Over the middle of a three-jaw gripper, where three channels meet, a lid must keep out chips and coolant and clamp a rubber gasket that is 0.65 mm thick when squeezed and has 7.4 mm holes for the screws. The housing's top has three M4 threads at 26 mm radius, midway between the jaws, with 90° mouths 6.2 mm wide, for countersunk screws whose 90° heads measure 8.4 mm and are sunk as for a 9.4 mm cone. Customers' fingers rest 2 mm above the housing's top and may reach inward over the lid, and the jaws' raised pads, 18.5 mm wide, come to 27.7 mm from the axis when closed; 600 are wanted each year.

Only 2 mm of height is free, and the gasket takes 0.65 of it. A sheet of 1.2 mm ends 0.15 mm under the fingers. It is 304, because it lies in the coolant, laser cut, countersunk and polished.

The jaws come in from three sides and the screws stand between them, so the outline is a triangle with its flats towards the jaws. The flats are 25.5 mm from the axis, 2.2 mm clear of the closed pads. The corners are rounded R18 and reach 33 mm, which leaves 2.3 mm of metal outside each countersink.

The screw's head is deeper than the sheet. A normal clearance hole would leave it standing proud, so the hole is 7.4 mm and countersunk to 9.4 mm: the head's cone bears on the sheet, passes through it and ends flush. Below the sheet the cone runs on through the gasket's hole into the mouth of the thread: at the housing's top it is still 5.7 mm wide, and the mouth is 6.2 mm.

CAD program (FreeCAD, mm):

```python
"""Centre cover. Its underside lies on z = 0, which is 0.65 mm above the housing's top."""

import FreeCAD as App
import Part
from FreeCAD import Vector

VALLEYS = (270, 150, 30)
COVER_FLAT, COVER_R, COVER_T, COVER_SCREW_AT = 25.5, 18, 1.2, 26
COVER_SINK = 9.4
COVER_HOLE = 7.4
Z = Vector(0, 0, 1)


def turned(angle, x, y=0, z=0):
    """A point or direction, turned about the gripper's axis."""
    return App.Rotation(Z, angle).multVec(Vector(x, y, z))


COVER_SCREWS = [turned(a, COVER_SCREW_AT) for a in VALLEYS]


def cover_outline():
    # The triangle's corners are twice as far out as its flats
    centre_at = 2 * (COVER_FLAT - COVER_R)
    arcs = []
    for a in sorted(VALLEYS):
        centre = turned(a, centre_at)
        arcs.append([centre + turned(a + t, COVER_R) for t in (-60, 0, 60)])
    edges = []
    for i, arc in enumerate(arcs):
        following = arcs[(i + 1) % len(arcs)]
        edges.append(Part.Arc(*arc).toShape())
        edges.append(Part.LineSegment(arc[2], following[0]).toShape())
    return Part.Face(Part.Wire(edges))


cover = cover_outline().extrude(Z * COVER_T)
sink_depth = (COVER_SINK - COVER_HOLE) / 2  # 90 degree countersink
for p in COVER_SCREWS:
    cover = cover.cut(Part.makeCylinder(COVER_HOLE / 2, COVER_T, p))
    cover = cover.cut(
        Part.makeCone(COVER_HOLE / 2, COVER_SINK / 2, sink_depth, p + Z * (COVER_T - sink_depth))
    )

result = cover
Part.show(result)
```
